Your piece hides the belt drive on the side of a robot's forearm. Datum: the wrist axis at the forearm's rim, x toward the elbow.

Under the cover, a pulley with its belt, 45 mm across, turns on the datum axis. A second one, 28 mm across, turns at x = 134. Both stand 20 mm above the rim; the first runs at up to 3,400 rpm, the second at up to 5,900. Round the first lies the wrist's reducer, 62 mm across and 9 mm high with its screws. Round the second lies a motor plate, 42 × 79 mm, 8 mm high with its screws.

The rim follows a taut line round circles of 40 mm radius at x = 0 and 57 mm at x = 270. At x = 220 the elbow's face begins, and the forearm rolls against it. The roll axis runs along x, 46 mm below the rim, and the cover rolls past the upper arm's flat side, 77 mm from that axis. M3 threads: (32, ±28), (106, ±32) and (204, ±38). Fingers must stay out; technicians open it to tension the belt. 100 a year.

The cover only guards, so it can be light: PA12, printed, with a 2.5 mm roof. No mould is needed for 100 a year, and the sunk screw wells come with the print.

It follows the forearm's rim and stops at x = 218, which leaves 2 mm to the elbow's face. I keep it low, because it widens an arm that works in tight places. Its rounded edges reach 76 mm from the roll axis, which leaves 1 mm to the upper arm, so the cover can't simply be made higher. It is 24 mm high outside and 21.5 inside, so the pulleys' ends run 1.5 mm under the roof. That is the weak point: a hard push on the middle could make it rub, and it should be tried.

The edges are well rounded, but the roof stays flat wide enough to clear the 45 mm pulley. Six M3 screws sit in 6.4 mm wells on 4 mm seats, all reached from outside.

The part in CadQuery (millimetres):

```python
"""Belt cover.

The origin is on the forearm's roll axis, 270 from the wrist axis, and x runs toward the wrist: the brief's x is 270 less the x used here.
The rim is at y = -46, and the roof faces -y.
"""

import math
import cadquery as cq

CLEAR = {3: 3.4, 4: 4.5, 5: 5.5, 6: 6.6, 8: 9, 10: 11}
FORE_L = 270
FORE_LINE = ((0, 0, 59, 1), (FORE_L, 0, 41, 0.45))
FORE_ROOT = 52
RIM_Y = 46
FORE_CROWN = 70


def pairs(points):
    """Each (x, z) and its mirror image below the link's centre line."""
    return [(x, side * z) for x, z in points for side in (1, -1)]


FORE_SCREWS = ((66, 38), (164, 32), (238, 28))


def outline(circles, y, inset=0):
    """The taut line round the two circles, at y, drawn in by the inset."""
    (xa, za, ra), (xb, zb, rb) = [(x, z, r - inset * share) for x, z, r, share in circles]
    turn = math.acos((ra - rb) / (xb - xa))
    c, s = math.cos(turn), math.sin(turn)
    return (
        cq.Workplane("XZ", origin=(0, y, 0))
        .moveTo(xa + ra * c, za + ra * s)
        .threePointArc((xa - ra, za), (xa + ra * c, za - ra * s))
        .lineTo(xb + rb * c, zb - rb * s)
        .threePointArc((xb + rb, zb), (xb + rb * c, zb + rb * s))
        .close()
        .val()
    )


def crown(y0, inset0, y1, inset1, lean0=3, lean1=80):
    """Rows (y, inset) along a rounded edge that leans from lean0 to lean1 degrees off y."""
    leans = [math.radians(lean0 + (lean1 - lean0) * k / 4) for k in range(5)]
    part = lambda f, a: (f(a) - f(leans[0])) / (f(leans[-1]) - f(leans[0]))
    return [(y0 + (y1 - y0) * part(math.sin, a), inset0 + (inset1 - inset0) * part(math.cos, a)) for a in leans]


def skin(circles, rows, wall=0):
    """A body lofted across the arm through rows (y, inset); with a wall, the room inside it."""
    circles = [(x, z, r - wall, share) for x, z, r, share in circles]
    return cq.Workplane(obj=cq.Solid.makeLoft([outline(circles, y, inset) for y, inset in rows]))


def fore_cover_body(wall):
    x0 = FORE_ROOT + wall
    rows = crown(-RIM_Y, 2.2, -(FORE_CROWN - wall), 30 - wall, 18, 72)
    room = cq.Workplane("XY").box(400 - x0, 400, 400, centered=(False, True, True)).translate((x0, 0, 0))
    return skin(FORE_LINE, rows, wall=wall * 1.1).intersect(room)


def screw_plane(height):
    """The screws' places, at a height above the rim toward the roof."""
    return cq.Workplane("XZ", origin=(0, -RIM_Y - height, 0)).pushPoints(pairs(FORE_SCREWS))


# Bosses in the cover, each with a sunk screw
m = 3
seat = 4
bosses = screw_plane(0).circle(m + 2).extrude(30).intersect(fore_cover_body(1))
holes = screw_plane(-1).circle(CLEAR[m] / 2).extrude(seat + 2)
wells = screw_plane(seat).circle(m + 0.2).extrude(40 - seat)

result = (
    fore_cover_body(0)
    .cut(fore_cover_body(2.5))
    .union(bosses)
    .cut(holes)
    .cut(wells)
)
```
